One half of the hand grip of a car-charging connector, split lengthwise. The other half follows this one's outline.

Datum: the mouth's centre; x out of the mouth, y toward the fingers, parting at z = 0.
- Nose: 46 mm collar on the x axis with a 2 mm O-ring; its flange, 34.5 mm in radius with a flat 27 mm from the axis at the back, ends at x = -39.
- Tail: a rubber boot's neck, to be squeezed to 23 mm, 4 mm long, centred on (-196, 49), sloping 24 degrees toward the fingers.
- Other half: six 2.9 x 13 tapping screws, seated 4 mm below the parting, at (-66, -15), (-66, 26), (-111, 17.5), (-156, 11.2), (-185.5, 26.8), (-179.3, 52.2). Its seam groove is 1.5 wide, 2.5 deep, 1.3 in from the edge, and holds a strip 1.5 high. Round each screw it has a socket, 6.6 wide and 1.5 deep from the parting.
- A cap's tether, 2.4 thick with a 5.6 eye, hooks on at x = -52.6, finger side.
- A label, 29 long, 25 wide and 0.2 thick, is glued into the back across the parting, centred on x = -58.
- Bare and gloved hands, drops, rain (IP54).
- 30,000 a year.

The grip must be light, tough and flame retardant, so I mould it in PC-ABS with 2.7 mm walls. All of it draws off the parting. If the label's recess ended just past the label, 12.8 mm up, it would leave a step of 0.15 to 0.27 mm that catches in the mould. So it runs on up the rounded back, and has faded out of it by 19 mm above the parting. I ask the other half's designer for the same recess.

The body is 34.5 mm deep behind the nose and falls to about 18.5 mm at the grip. With the other half that makes 37 mm across. Front to back, the grip waves between 31.5 and 36.5 mm to seat the fingers.

Along the seam the wall swells to 4 mm, to leave room for a tongue of 1.1 x 1.3 mm. It leaves 1.2 mm in the groove for the 1.5 mm strip, a squeeze of 20%.

Six bosses with 2.5 mm holes take the screws, so this half shows none. They reach 1.5 mm past the parting, where they can locate in the other half, and ribs, 1.35 mm thick at the parting and at most 1.9 mm at the roof, tie them to the nearest wall. Each screw reaches 10.5 mm into its boss.

Half a button stands on the finger side. The closed pair makes an 8 mm head, over which the 5.6 mm eye is stretched.

The model, in FreeCAD:

```python
"""Upper shell."""

import FreeCAD as App
import Part
from FreeCAD import Vector
from math import cos, exp, log1p, pi, radians, sin, tan

DRAFT = 0.6
TAP_D = 2.5
BOSS_D = 6.5
FLANGE_Z = (-35, -39)
COLLAR_D = 46
SEAL_CORD = 2
HANDLE = [(-39, -27, 0, 61.5, 34.5, 7), (-50, -27, 0, 62.5, 34.5, 7), (-62, -27, 0, 63.5, 34.5, 7), (-73, -27, 0, 64.5, 33.5, 7),
          (-83, -25, 0, 62.5, 30, 6), (-92, -22.5, 1, 55, 25, 4), (-101, -19.5, 3, 45.5, 21, 3), (-111, -16, 6, 44, 19.5, 2),
          (-120, -12.5, 9, 40, 18.5, 2), (-129, -8.5, 12, 34.5, 18.5, 2), (-139, -4.5, 15, 36.5, 18.5, 2), (-149, -0.5, 18, 31.5, 18.5, 2),
          (-159, 4, 21, 36, 19, 2), (-169, 8.5, 23, 34, 19.5, 2), (-179, 13.5, 24, 35.5, 20.5, 2), (-189, 19.5, 24, 39.5, 21.5, 2),
          (-197, 26.5, 24, 40, 21, 2), (-203, 33.5, 24, 35.5, 18.5, 1)]
SHELL_WALL, FRONT_WALL, REAR_WALL, BOOT_FROM_BACK = 2.7, 4, 4, 17
SHELL_TIES = {(-66, -15): -90, (-66, 26): 90, (-111, 17.5): 95, (-156, 11.2): -110, (-185.5, 26.8): -125, (-179.3, 52.2): 45}  # screw: toward its wall
SHELL_SCREWS = list(SHELL_TIES)
RIM = 4
SHELL_TONGUE = (1.5, 2.6, 1.3)
BUTTON_AT = (-52.6, 38.9)
BUTTON = (4, 8, 1.8)
LABEL, LABEL_X, LABEL_Y = (29, 25, 2), -58, -26.7
BOOT_NECK = 23
X, Z = Vector(1, 0, 0), Vector(0, 0, 1)
FACE = App.Placement(Vector(0, 0, 0), App.Rotation(Z, X))
TAIL = (App.Placement(Vector(*HANDLE[-1][:2], 0), App.Rotation(Z, -HANDLE[-1][2]))
        * App.Placement(Vector(0, BOOT_FROM_BACK, 0), App.Rotation()))  # in the handle: on the boot's axis, x inward


def rise(outline, z0, z1, at=((0, 0),)):
    """Drafted bosses, ribs or cored holes that narrow from z0 toward z1. outline: a diameter, or (x size, y size)."""
    height = abs(z1 - z0)
    inward = height * tan(radians(DRAFT))
    if isinstance(outline, tuple):
        a, b = outline[0] / 2, outline[1] / 2
        solid = Part.makeWedge(-a, 0, -b, inward - b, inward - a, a, height, b, b - inward, a - inward)
        solid.rotate(Vector(0, 0, 0), X, 90)
    else:
        solid = Part.makeCone(outline / 2, outline / 2 - inward, height)
    if z1 < z0:
        solid.rotate(Vector(0, 0, 0), X, 180)
    return [solid.translated(Vector(x, y, z0)) for x, y in at]


def turned(profile):
    """A solid of revolution about z from (radius, z) corners."""
    corners = [Vector(r, 0, z) for r, z in profile]
    return Part.Face(Part.makePolygon(corners + corners[:1])).revolve(Vector(0, 0, 0), Z, 360)


def split(shape, plane, offset=0.0, angle=0.0, side=1):
    """What lies above (side 1) or below (side -1) a plane that is offset, then leant by an angle."""
    normal = (plane.Rotation.multVec(Z) + Vector(0, 0, tan(radians(angle)))) * side
    space = Part.makeBox(600, 600, 600, Vector(-300, -300, 0))
    space.Placement = App.Placement(plane.multVec(Vector(0, 0, offset)), App.Rotation(Z, normal))
    return shape.common(space)


def handle_section(x, y, lean, height, half, flat, inset):
    """Half an oval from the back to the belly, blended into a flat on the back. It reaches a little below the parting."""
    along = Vector(sin(radians(lean)), cos(radians(lean)), 0)
    points, below = [], 0.5 + inset / 4
    for turn in (k * pi / 20 for k in range(21)):
        reach = (half if turn < pi / 2 else height + flat - half) - inset
        across, up = half - inset - flat - reach * cos(turn), (half - inset + below) * sin(turn)
        depth = inset + 1.2 * log1p(exp(across / 1.2)) + up * cos(turn) * tan(radians(1.2))
        points.append(Vector(x, y, up - below) + along * depth)
    curve = Part.BSplineCurve()
    curve.interpolate(Points=points, Parameters=[float(k) for k in range(21)])
    return Part.Wire([curve.toShape(), Part.LineSegment(points[-1], points[0]).toShape()])


def handle_rows():
    """A row between each two keeps the loft fair."""
    beyond = lambda a, b: [2 * u - v for u, v in zip(a, b)]
    given, rows = [beyond(*HANDLE[:2]), *HANDLE, beyond(*HANDLE[:-3:-1])], [HANDLE[0]]
    for four in zip(given, given[1:], given[2:], given[3:]):
        rows += [[(9 * (b + c) - a - d) / 16 for a, b, c, d in zip(*four)], four[2]]
    return rows


def hull(inset=0.0):
    """The handle's outside, or a body inset from it."""
    return Part.makeLoft([handle_section(*row, inset) for row in handle_rows()], True, False, False, 8)


def hollow():
    """The handle's inside. Toward the seam the wall swells to a rim, which keeps its width where back or belly slope"""
    rows, sections = handle_rows(), []
    across = lambda row: Vector(sin(radians(row[2])), cos(radians(row[2])), 0)
    edge = lambda row, side: Vector(row[0], row[1], 0) + across(row) * (row[3] * side)
    for before, row, after in zip(rows[:1] + rows, rows, rows[1:] + rows[-1:]):
        steps = [edge(after, side) - edge(before, side) for side in (0, 1)]
        back, belly = (RIM * step.Length / step.cross(across(row)).Length - SHELL_WALL for step in steps)
        start = edge(row, 0) + across(row) * back
        sections.append(handle_section(start.x, start.y, row[2], row[3] - back - belly, *row[4:], SHELL_WALL))
    return Part.makeLoft(sections, True, False, False, 8)


FRONT, REAR = App.Placement(Vector(FLANGE_Z[1], 0, 0), App.Rotation(Z, X)), TAIL * FACE
outside = hull()


def seam_outline(inset, z):
    """The handle's outline on its parting, moved in and raised."""
    parting = outside.common(Part.makePlane(400, 200, Vector(-300, -80, 0)))
    sides = sorted((e for e in parting.Edges if isinstance(e.Curve, Part.BSplineCurve)), key=lambda e: e.CenterOfMass.y)
    steps = [k / 80 for k in range(81)]
    curves, ends = [], []
    for side, way in zip(sides, (1, -1)):  # inward, the back along +x and the belly along -x
        points = []
        for step in steps:
            t = side.Curve.parameterAtDistance(side.Length * step, side.FirstParameter) if step else side.FirstParameter
            along = side.tangentAt(t)
            move = inset if along.x * way > 0 else -inset
            points.append(side.valueAt(t) + Vector(-along.y * move, along.x * move, z))
        if (points[-1].x - points[0].x) * way < 0:
            points.reverse()
        curve = Part.BSplineCurve()
        curve.interpolate(Points=points, Parameters=steps)
        curves.append(curve.toShape())
        ends.append((points[0], points[-1]))
    (a0, a1), (b0, b1) = ends
    return Part.Wire([curves[0], Part.LineSegment(a1, b0).toShape(), curves[1], Part.LineSegment(b1, a0).toShape()])


def openings():
    """The seats of the nose's O-ring and collar, and of the boot's neck"""
    seal, collar = COLLAR_D / 2 + 0.8 * SEAL_CORD, COLLAR_D / 2 + 0.15
    nose = turned([(0, 1), (seal, 1), (seal, -2.8), (collar, -2.8), (collar, -7), (0, -7)])
    neck = Part.makeCylinder(BOOT_NECK / 2, REAR_WALL + 2, Vector(0, 0, -1))
    return [nose.transformed(FRONT.toMatrix()), neck.transformed(REAR.toMatrix())]


def seam_band(outer, inner, height, z=0.0):
    """Two strips, along the back and the belly, that end on the nose's O-ring and on the boot"""
    big, small = (split(split(Part.Face(seam_outline(d, z)).extrude(Vector(0, 0, height)), FRONT, -d, side=-1), REAR, d)
                  for d in (outer, inner))
    band = big.cut(small)
    for opening in openings():
        band = band.cut(opening)
    return band.Solids


def shell():  # the hollow handle has a seam on its middle plane
    """What both halves of the handle have, above z = 0."""
    room = split(split(hollow(), FRONT, -FRONT_WALL, DRAFT, -1), REAR, REAR_WALL, -DRAFT)
    seat, (neck, head, high) = 19, BUTTON  # the label's seat runs on past it, to fade out of the rounded back without a step
    # the button for the cap's tether
    button = turned([(0, -4.5), (neck / 2, -4.5), (neck / 2, 0), (head / 2, 0.1), (head / 2, 0.7), (neck / 2, high - 0.1), (0, high)])
    half = outside.fuse(button.rotated(Vector(0, 0, 0), X, -90).translated(Vector(*BUTTON_AT, 0)))
    half = split(half, App.Placement())
    half = split(half, FRONT, -0.12, DRAFT, -1)
    half = split(half, REAR, 0.02, -DRAFT)
    label = rise((LABEL[0] + 0.8, 2), seat, 0, [(LABEL_X, LABEL_Y - 1 + seat * tan(radians(DRAFT)))])
    for tool in [room, *openings(), *label]:
        half = half.cut(tool)
    return half.removeSplitter()


def ties():
    rib = rise((10, 2.1), 36, 0, [(7, 0)])[0]
    return [rib.rotated(Vector(0, 0, 0), Z, turn).translated(Vector(*at, 0)) for at, turn in SHELL_TIES.items()]


pieces = ties() + rise(BOSS_D + 0.6, 36, -1.5, SHELL_SCREWS)
bosses = pieces[0].multiFuse(pieces[1:])
bosses = bosses.common(hull(SHELL_WALL / 2).fuse(Part.makeBox(250, 120, 2, Vector(-230, -40, -2))))
for hole in rise(TAP_D, -1.5, 36, SHELL_SCREWS):
    bosses = bosses.cut(hole)

upper = shell().multiFuse([*bosses.Solids, *seam_band(*SHELL_TONGUE, -SHELL_TONGUE[2])])

result = upper.removeSplitter()
Part.show(result)
```
